A crawler's control board sits above its rear motor drive, in a dry bay. Design what carries it. Positions (x, y) are from the board's centre.

- Board: 100 × 140 mm, with M3 fixing holes at (±44, ±63). Its solder side needs at least 5 mm of air.
- Supports: M4 threads at (±20, 25) in a flat motor flange, and at (±20, −70) in the gear case. Spacer sleeves on the gear case bring both pairs to one height.
- Plugs go in along the board's edges, with a push of up to 40 N at a corner.
- The board must come off without loosening the drive.
- 120 a year.

All four supports are level, so a flat plate will do, and it needs no bends. It is laser cut from 2 mm aluminium 5052 and tumbled to take off the burrs.

At 104 × 160 mm it reaches past the board on every side and shields the edges. Four 4.5 mm holes take the M4 screws into the drive. Four holes of 4.2 mm at (±44, ±63) take pressed-in M3 standoffs, which hold the solder side clear. The board then unscrews from above while the plate stays on the drive.

The board's far corners lie 45 mm beyond the nearest supports. A push of 40 N there gives 1.8 N m; across the plate at its two screw holes, that is about 28 MPa, which is little for this alloy. The corners are rounded by 5 mm, so they do not cut the harness that passes them.

CAD program (CadQuery, mm):

```python
"""Tray."""

import cadquery as cq

CLEAR = {3: 3.4, 4: 4.5, 5: 5.5, 6: 6.6, 8: 9}  # ISO 273 medium
tray_holes = [(x, y) for y in (-25, 70) for x in (-20, 20)]
tray_size = (104, 160)
tray_y = 45
tray_t = 2
board_holes = [(x, y) for x in (-44, 44) for y in (-63, 63)]

tray = (
    cq.Workplane("XY")
    .rect(*tray_size)
    .extrude(tray_t)
    .edges("|Z")
    .fillet(5)
    .faces(">Z")
    .workplane(origin=(0, 0, 0))
    .pushPoints([(x, y - tray_y) for x, y in tray_holes])
    .hole(CLEAR[4])
    .pushPoints(board_holes)
    .hole(4.2)  # for clinch standoffs M3
)

result = tray
```
